- Sits in a robot's aluminium wrist body, carries a small cross shaft inside, and is the pivot on which one side of the wrist head turns.
- Datum: the wrist centre; distances run outward along the bend axis.
- Body: 54 mm bore up to 30 mm, then 50 mm bore to the body's end at 46 mm. It warms to 60 °C.
- Inside: two ball bearings, 15 x 42 x 13 mm, with 3 mm between them, from 27 to 56 mm. Their clearance is C4, as the sleeve's press fit in the body squeezes their seat. They go in from the wrist centre, and gear thrust pushes them outward.
- Outside: the lip of a 50 mm shaft seal between 49 and 53 mm, then a crossed roller bearing of 50 mm bore up to 61 mm.
- Head load on that bearing: about 5 kN, swinging ±125°.
- 1,200 a year.

Thrust runs outward, so the sleeve has a stop at each end. Inside, a lip of 36 mm bore holds the outer ring of the last bearing. Outside, a flange of 53.8 mm diameter and 3 mm thickness seats on the body's step at 30 mm. The sleeve therefore goes in from the wrist centre and cannot be pushed out.

In the body it measures 50.05 mm. Aluminium grows more than steel: 40 K of warming takes 50 x 11.5e-6 x 40 = 0.023 mm off the grip, and about half is left. Beyond the body it drops to 49.99 mm, so the roller bearing slides on.

The seal's lip needs a hard, smooth track, so I use 16MnCr5, turned from tube, case-hardened, and ground on the track and seats. The wall between the inner and outer bearings is 4 mm.

CAD program (build123d, mm):

```python
"""Cross sleeve."""

from collections import namedtuple
from math import acos, cos, pi, radians, sin, tan
from build123d import *

Flat = namedtuple("Flat", "side at")  # a machined face
Bore = namedtuple("Bore", "side at centre d depth fit", defaults=[False])  # a fit has a lead-in; H7, under a bearing M7 or N7
Tapped = namedtuple("Tapped", "side at points d depth blind", defaults=[True])
Blind = namedtuple("Blind", "side at points d depth reamed point", defaults=[True, None])  # ends in the drill's point
Groove = namedtuple("Groove", "side at points inside d depth")
Round = namedtuple("Round", "start outer inner", defaults=[()])  # steps of a turned shape: (diameter, where it ends)


def evenly(count, first=0):
    return [first + 360 * k / count for k in range(count)]


def box(u0, u1, v0, v1, r=0):
    return [(u0, v0, r), (u1, v0, r), (u1, v1, r), (u0, v1, r)]


PITCH = {4: 0.7, 5: 0.8, 6: 1, 8: 1.25, 10: 1.5, 12: 1.75, 16: 2, 20: 2.5}
KEY = {12: (4, 4, 2.5), 15: (5, 5, 3), 19: (6, 6, 3.5), 24: (8, 7, 4), 30: (8, 5, 3), 32: (10, 8, 5)}  # DIN 6885, on 30 its low form: width, height, seat
TIGHT = 0.01  # on the shaft and off the bore, at bearings and pressed hubs
REAMER_ROOM = 0.5  # drilled beyond a reamed hole
LEAD = 0.5  # lead-in chamfers
NECK_RADIUS = 1.5
PRESSURE_ANGLE = 20
DRILL_POINT = 140
CROSS_BEARINGS_AT = (27, 43)
SLEEVE_TIGHT = 0.05  # in aluminium, which swells when warm
CROSS_SLEEVE = Round(CROSS_BEARINGS_AT[0], [(53.8, 30), (50 + SLEEVE_TIGHT, 46), (50 - TIGHT, 61)], [(42 - TIGHT, 56), (36, 61)])


def unit(side):
    return Vector(*[(-1 if side[0] == "-" else 1) * (a == side[-1]) for a in "xyz"])


def spot(side, at, p=(0, 0)):
    return Vector({"x": (at, p[0], p[1]), "y": (p[0], at, p[1]), "z": (p[0], p[1], at)}[side[-1]])


def on(side, at, p=(0, 0), spin=0):
    """A place on that side, with z pointing out of it."""
    return Location(Plane(spot(side, at, p), (0, 1, 0) if side[-1] == "x" else (1, 0, 0), unit(side))) * Rot(0, 0, spin)


def level(axis, at):
    return {"x": Plane.YZ.offset(at), "y": Plane.XZ.offset(-at), "z": Plane.XY.offset(at)}[axis]


def outline(points):
    """A sketch through the corners, rounded where they carry a radius."""
    corners = []
    for before, here, after in zip([points[-1], *points], points, [*points[1:], points[0]]):
        p, r = Vector(*here[:2]), here[2] if len(here) > 2 else 0
        a, b = (Vector(*before[:2]) - p).normalized(), (Vector(*after[:2]) - p).normalized()
        half = radians(a.get_angle(b)) / 2
        corners.append([p + a * (r / tan(half)), p + (a + b).normalized() * (r / sin(half) - r), p + b * (r / tan(half))] if r else [p])
    with BuildSketch() as sketch:
        with BuildLine():
            for corner, following in zip(corners, [*corners[1:], corners[0]]):
                if len(corner) > 1:
                    ThreePointArc(*corner)
                Line(corner[-1], following[0])
        make_face()
    face = sketch.sketch.face()
    return face if face.normal_at().Z > 0 else -face


def edges_at(part, axis, at):
    index = "xyz".index(axis)
    return [e for e in part.edges() if all(abs(tuple(e @ t)[index] - at) < 1e-4 for t in (0, 0.4, 0.8))]


def slab(axis, start, end, shape, edge=0, mode=Mode.ADD, place=Location()):
    """Extrudes an outline along an axis; edge rounds its far end."""
    face = shape if isinstance(shape, Face) else outline(shape)
    with BuildPart() as body:
        extrude(level(axis, start) * face, abs(end - start), dir=unit(axis) * (1 if end > start else -1))
        if edge:
            fillet(edges_at(body.part, axis, end), edge)
    add(place * body.part, mode=mode)


def spun(axis, profile, angle=360, mode=Mode.ADD, place=Location()):
    """Revolves (radius, level) corners about an axis; a part of a turn lies evenly about +z, or about +x if the axis is z."""
    radial = Vector(1, 0, 0) if axis == "z" else Vector(0, 0, 1)
    face = Plane((0, 0, 0), radial, radial.cross(unit(axis))) * outline(profile)
    about = Axis((0, 0, 0), unit(axis))
    with BuildPart() as body:
        revolve(face.rotate(about, -angle / 2 if angle < 360 else 0), about, angle)
    add(place * body.part, mode=mode)


def stairs(start, steps):
    levels = [start, *[end for _, end in steps]]
    return [p for (d, _), a, b in zip(steps, levels, levels[1:]) for p in ((d / 2, a), (d / 2, b))]


def broken(points, lead):
    """The profile with its outside square corners chamfered."""
    out = []
    for before, here, after in zip([points[-1], *points], points, [*points[1:], points[0]]):
        p = Vector(*here)
        a, b = p - Vector(*before), Vector(*after) - p
        size = round(min(lead, 0.3 * a.length, 0.3 * b.length), 1)
        square = abs(a.X * a.Y) + abs(b.X * b.Y) < 1e-9 and a.cross(b).Z > 0 and here[0] > 0 and size > 0
        out += [(q.X, q.Y) for q in ([p - a.normalized() * size, p + b.normalized() * size] if square else [p])]
    return out


def profile(shape, lead=LEAD):
    """The (radius, level) corners of a turned shape: up its outside, down its bore."""
    return broken(stairs(shape.start, shape.outer) + stairs(shape.start, shape.inner or [(0, shape.outer[-1][1])])[::-1], lead)


def tap_drill(d):
    return round(d - PITCH[d] + 0.001, 1)


def drill_d(cut):
    """The drill for a tapped or blind hole."""
    return tap_drill(cut.d) if isinstance(cut, Tapped) else round(cut.d - 0.2 * cut.reamed, 1)


def drill_depth(cut):
    """How deep a blind hole has the drill's full diameter."""
    return cut.depth + (2.5 * PITCH[cut.d] if isinstance(cut, Tapped) else REAMER_ROOM * cut.reamed)


def cutter(cut):
    """What a hole, bore or groove takes away, below z = 0."""
    r, above = cut.d / 2, 1
    if isinstance(cut, Groove):
        with BuildPart() as body:
            spun("z", box(cut.inside / 2, r, -cut.depth, 0))
        return body.part
    if isinstance(cut, Blind) or isinstance(cut, Tapped) and cut.blind:
        core, deep, tip = drill_d(cut) / 2, drill_depth(cut), getattr(cut, "point", None) or DRILL_POINT
        floor = [*[(r, -cut.depth), (core, -cut.depth)] * (core < r), (core, -deep), (0, -deep - core / tan(radians(tip / 2)))]
    else:
        floor = [(r, -cut.depth), (0, -cut.depth)]
    mouth = [(r + LEAD, 0), (r, -LEAD)] if isinstance(cut, Bore) and cut.fit else [(r, above)]
    with BuildPart() as body:
        spun("z", [(0, mouth[0][1]), *mouth, *floor])
    return body.part


def places(cut):
    return [cut.centre] if isinstance(cut, Bore) else cut.points


def machine(cuts):
    """Takes the bores, grooves, counterbores and holes out of the piece."""
    tools = [(cut, cutter(cut)) for cut in cuts if not isinstance(cut, Flat)]
    if tools:
        add([on(cut.side, cut.at, p) * tool for cut, tool in tools for p in places(cut)], mode=Mode.SUBTRACT)


def key_floor(d):
    return d / 2 - KEY[d][2]


def keyway_top(d):
    return key_floor(d) + KEY[d][1] + 0.3


def key_outline(seat, less=0.0):
    with BuildSketch() as sketch:
        with Locations((0, seat.start + seat.length / 2)):
            SlotOverall(seat.length - less, KEY[seat.d][0] - less, rotation=90)
    return sketch.sketch.face()


def cut_keyseat(seat, place=Location()):
    """In a shaft along z, facing +x."""
    slab("x", key_floor(seat.d), seat.d, key_outline(seat), mode=Mode.SUBTRACT, place=place)


def cut_keyway(d, start, end, place=Location()):
    """In a hub along z, facing +x."""
    slab("z", start, end, box(0, keyway_top(d), -KEY[d][0] / 2, KEY[d][0] / 2), mode=Mode.SUBTRACT, place=place)


def flank(module, teeth, tip, root, backlash, count=5):
    """An involute from its foot to the tip: (radius, half of the tooth's angle)."""
    pitch = module * teeth / 2
    base = pitch * cos(radians(PRESSURE_ANGLE))

    def involute(r):
        return tan(acos(base / r)) - acos(base / r)

    half, foot = (pi / 2 - backlash) * module / 2 / pitch + involute(pitch), max(base, root)
    return [(r, half - involute(r)) for r in [foot + (tip - foot) * (k / (count - 1)) ** 1.5 for k in range(count)]]


def polar(r, a):
    return r * cos(a), r * sin(a)


def cut_teeth(gear):
    """Spur teeth round z, the first on +x."""
    tip, root, step = gear.module * (gear.teeth / 2 + 1), gear.module * (gear.teeth / 2 - 1.25), 2 * pi / gear.teeth
    side = flank(gear.module, gear.teeth, tip + 0.05, root, gear.thinning / gear.module)
    with BuildSketch() as gap:
        with BuildLine():
            ends = [Spline([polar(r, step / 2 + s * (step / 2 - a)) for r, a in side]) for s in (-1, 1)]
            feet = [polar(root, step / 2 + s * (step / 2 - side[0][1])) for s in (-1, 1)]
            Line(*feet)
            Polyline(ends[0] @ 1, polar(tip + 1, step / 2), ends[1] @ 1)
            for foot, end in zip(feet, ends) if side[0][0] > root else ():
                Line(foot, end @ 0)
        make_face()
    with BuildPart() as tool:
        extrude(level("z", gear.start) * gap.sketch, gear.end - gear.start, dir=(0, 0, 1))
    add([Rot(0, 0, a) * tool.part for a in evenly(gear.teeth)], mode=Mode.SUBTRACT)


def cut_neck(neck, axis="z"):
    spun(axis, box(neck.d / 2, neck.d, neck.start, neck.end, NECK_RADIUS), mode=Mode.SUBTRACT)


shape = CROSS_SLEEVE
gear = None
cuts = ()
keyseats = ()
keyway = None
neck = None

with BuildPart() as piece:
    spun("z", profile(shape))
    if neck:
        cut_neck(neck)
    if gear:
        cut_teeth(gear)
    machine(cuts)
    for seat in keyseats:
        cut_keyseat(seat)
    if keyway:
        cut_keyway(keyway, shape.start, shape.outer[-1][1])

result = piece.part
```
